Above the control board of a small quadcopter, a shelf must hold a receiver (17 × 11 × 3 mm, on a 15 × 8 mm foam pad centred at y = −4) and a capacitor 6.3 mm across and 11 mm long, glued down along x at (5.5, 5.5). Call the shelf's top z = 0. Four M2 screws run up through the stack at 18.0 mm from the centre on the x and y axes; rubber grommets press from below at z = −4.7, and the cover above has round pilots, 3.1 to 3.4 mm across and 0.8 mm long, that need centring. With the shelf in place, leads are soldered to the board, whose top is at z = −6.5: the capacitor's two at (−2.9, 10.7) and (−4.7, 8.9), the receiver's three in a row from (7.8, −12.6) to (5.5, −14.9). In a crash the two parts, 1.5 g, are stopped at about 450 m/s². 5,000 a year.

Two light parts need a flat place and the stack needs four spacers, so one ABS moulding does both. The crash load is only 0.0015 × 450 = 0.7 N, and a 1.2 mm sheet is ample.

The sheet is a 28.5 mm square turned by 45°, which brings its corners to the screws. At each screw a sleeve 5.2 mm across reaches down 4.7 mm to the grommet, and it passes the clamping force without loading the sheet. Its bore is 2.2 mm at the narrowest, so the screw runs free.

The top of each sleeve has a tapered seat 1 mm deep, from 3.6 down to 3.3 mm. The cover's pilots drop in with little play and do not touch the bottom.

A bridge 13 mm wide crosses the middle under receiver and capacitor. It ends at y = −6.5, so 1.5 mm of the foam pad's 8 mm overhangs; the 15 × 6.5 mm that sticks would carry even the whole 0.7 N at 0.007 N/mm², which is little for foam tape. The window beside the capacitor gives the soldering iron access to its two joints. The receiver's three lie 0.15 mm outside the sheet's edge, and the iron reaches them from the side. With the top flat, the mould parts there, and sleeves and bores are drafted to suit.

The part in FreeCAD (millimetres):

```python
"""Carrier."""

import math
import FreeCAD as App
import Part
from FreeCAD import Vector

DRAFT, PIN_DRAFT = 1, 0.6
CLEAR = 0.2
FRAME_T = 3
STACK = 25.5  # standard whoop board mount: 25.5 square, M2
STACK_R = STACK / math.sqrt(2)
POST_H = 1.5
M2_CLEAR = 2.2
GROMMET_D = 4.6
GROMMET_FLANGE = 1.8
BOARD_T = 1.2
GROMMET_Z = FRAME_T / 2 + POST_H
BOARD_Z = GROMMET_Z + GROMMET_FLANGE
BOARD_TOP = BOARD_Z + BOARD_T
CARRIER_Z, CARRIER_TOP, CARRIER_T = BOARD_TOP + GROMMET_FLANGE, 12.5, 1.2
CARRIER, CARRIER_BAR, CARRIER_BRIDGE, SLEEVE_D = 28.5, 3, 13, 5.2
PILOT_D, PILOT_H = 3.2, 0.8  # the cover's pilots enter the tops of the sleeves


def polar(radius, angle):
    return radius * math.cos(math.radians(angle)), radius * math.sin(math.radians(angle))


def tan(angle):
    return math.tan(math.radians(angle))


def round_corners(plate, radius):
    """Fillet the upright edges of a plate."""
    return plate.makeFillet(radius, [e for e in plate.Edges if e.BoundBox.ZLength > CARRIER_T / 2])


def cones(bottom_radius, top_radius, depth):
    """A cone at each stack hole, from z = 0 down."""
    return [Part.makeCone(bottom_radius, top_radius, depth, Vector(x, y, -depth)) for x, y in STACK_HOLES]


STACK_HOLES = [polar(STACK_R, a) for a in (0, 90, 180, 270)]

height, inside = CARRIER_TOP - CARRIER_Z, CARRIER - 2 * CARRIER_BAR

tray = Part.makeBox(CARRIER, CARRIER, CARRIER_T, Vector(-CARRIER / 2, -CARRIER / 2, -CARRIER_T))
tray = round_corners(tray, 2).rotated(Vector(0, 0, 0), Vector(0, 0, 1), 45)

# one opening on each side of the bridge, with its slanted sides along the bars
corner = inside / math.sqrt(2)
y1, y2 = CARRIER_BRIDGE / 2, STACK_R - GROMMET_D
profile = Part.makePolygon([
    Vector(y1 - corner, y1, -CARRIER_T),
    Vector(corner - y1, y1, -CARRIER_T),
    Vector(corner - y2, y2, -CARRIER_T),
    Vector(y2 - corner, y2, -CARRIER_T),
    Vector(y1 - corner, y1, -CARRIER_T),
])
opening = round_corners(Part.Face(profile).extrude(Vector(0, 0, CARRIER_T)), 1)
openings = [opening, opening.rotated(Vector(0, 0, 0), Vector(0, 0, 1), 180)]

carrier = tray.cut(openings)
carrier = carrier.fuse(cones(SLEEVE_D / 2 - height * tan(DRAFT), SLEEVE_D / 2, height)).removeSplitter()
carrier = carrier.cut(cones(M2_CLEAR / 2 + height * tan(PIN_DRAFT), M2_CLEAR / 2, height))
carrier = carrier.cut(cones((PILOT_D + CLEAR / 2) / 2, (PILOT_D + 2 * CLEAR) / 2, PILOT_H + CLEAR))

result = carrier.removeSplitter()
Part.show(result)
```
